- The band between the two covers of a small servo. It must carry 2.1 W from the motor to the outside air, up to 55 °C, with no more than 10 K lost in the band itself.
- Datum: case centre, z from the floor. The covers meet it at z = 3.3 and 9.6; outline 40.5 × 20.3 mm. Two lips enter it with 0.1 mm clear all round: the bottom cover's rises to z = 4.05 in the board's seat, and that of the gear deck, which lies inside the top cover, reaches down to z = 9.0 in the bay beside the motor.
- Motor: 16 mm across, axis (−10.25, 0), z = 1 to 16. Its two 0.9 mm wires leave toward +x at z = 2.3, just under the band.
- Circuit board: 0.8 thick, x = −0.95 to 18.2, 18 wide, top face at z = 4.95. It goes in from below.
- Sensor above the board at (11.2, 0): 10 mm along x, 16.7 across its ears, from z = 6.4 up.
- Four 2 mm screws pass at (±17.8, ±7.65).
- Rubber lead seal in the +x wall, centred on z = 3.3: neck 5.4 × 3.1, to be squeezed by 0.3.
- 20,000 a year.

Heat decides the material. Aluminium 6061 spreads 2.1 W with a drop of a few kelvin, and it anodises cleanly. The motor sits in a 16.15 mm bore, so paste fills a gap of only 0.075 mm over the band's 6.3 mm height.

The outer face is too small for the heat. It has 755 mm², and still air takes at most about 20 W/m²K from it, so 2.1 W would hold the band 139 K over the air. That is 194 °C in air of 55 °C, and the motor's winding bears 125 °C. The band misses this need, and no change of its own shape cures that, as the outline leaves no room for fins. The circuit board's designer is therefore asked to limit the motor's mean loss to 0.5 W, which holds the band about 33 K over still air. The board cannot tell whether the air moves, so the limit must always hold. It protects the winding but does not meet the need: the loss grows with the square of the torque, so the servo can then hold for long only about half the torque that costs 2.1 W (√(0.5 / 2.1) = 0.49). To carry the full 2.1 W at the same 33 K, about 3,200 mm² of metal must face the air, four times the band's face, so the covers would have to be aluminium too. That would double the covers' weight, in a servo that is to weigh 46.3 g, and the case screws, which form their own threads in the top cover's nylon, would need tapped holes. The choice is the lead engineer's: aluminium covers, or a servo that holds for long only half that torque.

The piece is milled from bar. Every wall is straight, so two set-ups reach everything and nothing needs draft.

Beside the motor a bay goes right through, 17.2 mm wide, which passes the sensor's ears with 0.25 mm each side. From below it is widened to 18.3 mm up to z = 4.95. The step leaves a 0.55 mm ledge against which the board lies. Lugs in the corners keep metal round the 2.3 mm screw holes.

A 6.4 mm gate in the underside of the cradle's wall gives the motor wires free height where they cross to the board. The notch for the lead is 1.4 mm high here; with an equal one in the bottom cover it makes 2.8 mm and squeezes the neck by 0.3. The upper mouths have 0.3 mm chamfers, which lead the motor in.

CAD program (CadQuery, mm):

```python
"""Middle case."""

import cadquery as cq

CASE_L, CASE_W, CASE_R = 40.5, 20.3, 1.0
WALL = 1.0
LOWER_SEAM = 3.3
UPPER_SEAM = 9.6
SCREW_PITCH = (35.6, 15.3)
SCREW_HOLE = 2.3
MOTOR_AT = (-10.25, 0.0)
CRADLE_D = 16.15
RECESS_X = -1.1
BOARD_T = 0.8
BOARD_Z = 4.15
LEDGE = 0.55
LUG_R, LUG_CORNER_R, POCKET_R, WIRE_GATE_W, MOUTH_CHAMFER = 2.2, 1.0, 1.6, 6.4, 0.3
RELIEF_NECK = (5.4, 2.8)


def level(z):
    return cq.Workplane("XY", origin=(0, 0, z))


def pocket_sketch(start, side, cradle):
    """A milled pocket of the middle case from x = start to the lead end, round the lugs and the cradle."""
    end = CASE_L / 2 - WALL
    lug_x, lug_y = SCREW_PITCH[0] / 2 - LUG_R, SCREW_PITCH[1] / 2 - LUG_R
    outline = [
        (start, -side),
        (lug_x, -side),
        (lug_x, -lug_y),
        (end, -lug_y),
        (end, lug_y),
        (lug_x, lug_y),
        (lug_x, side),
        (start, side),
        (start, -side),
    ]
    lug_corners = cq.selectors.BoxSelector(
        (lug_x - 0.1, -lug_y - 0.1, -1), (lug_x + 0.1, lug_y + 0.1, 1)
    )
    pocket = cq.Sketch().polygon(outline).vertices(lug_corners).fillet(LUG_CORNER_R).reset()
    if cradle:
        pocket = pocket.push([MOTOR_AT]).circle(CRADLE_D / 2 + WALL, mode="s").reset()
    return pocket.vertices(">X or >Y or <Y").fillet(POCKET_R).reset()


def bay_sketch():
    """The electronics bay, right through the middle case."""
    return pocket_sketch(MOTOR_AT[0], CASE_W / 2 - WALL - LEDGE, True)


def recess_sketch():
    """The seat of the board and of the bottom cover's lip."""
    return pocket_sketch(RECESS_X, CASE_W / 2 - WALL, False)


height = UPPER_SEAM - LOWER_SEAM
case = (
    level(LOWER_SEAM)
    .rect(CASE_L, CASE_W)
    .extrude(height)
    .edges("|Z")
    .fillet(CASE_R)
    .cut(level(LOWER_SEAM).placeSketch(bay_sketch()).extrude(height))
    .cut(level(LOWER_SEAM).pushPoints([MOTOR_AT]).circle(CRADLE_D / 2).extrude(height))
)
mouths = cq.selectors.BoxSelector(
    (-(CASE_L - WALL) / 2, -(CASE_W - WALL) / 2, UPPER_SEAM - 0.1),
    ((CASE_L - WALL) / 2, (CASE_W - WALL) / 2, UPPER_SEAM + 0.1),
)
case = case.faces(">Z").edges(mouths).chamfer(MOUTH_CHAMFER)
case = case.cut(
    level(LOWER_SEAM).rarray(*SCREW_PITCH, 2, 2).circle(SCREW_HOLE / 2).extrude(height)
)

# the board's seat, and a gate for the motor wires
seat_depth = BOARD_Z + BOARD_T - LOWER_SEAM
case = case.cut(level(LOWER_SEAM).placeSketch(recess_sketch()).extrude(seat_depth))
case = case.cut(
    level(LOWER_SEAM).center(RECESS_X, 0).rect(WIRE_GATE_W, WIRE_GATE_W).extrude(seat_depth)
)

# upper half of the strain relief's notch
case = case.cut(
    cq.Workplane("XY").box(3 * WALL, *RELIEF_NECK).translate((CASE_L / 2, 0, LOWER_SEAM))
)

result = case
```
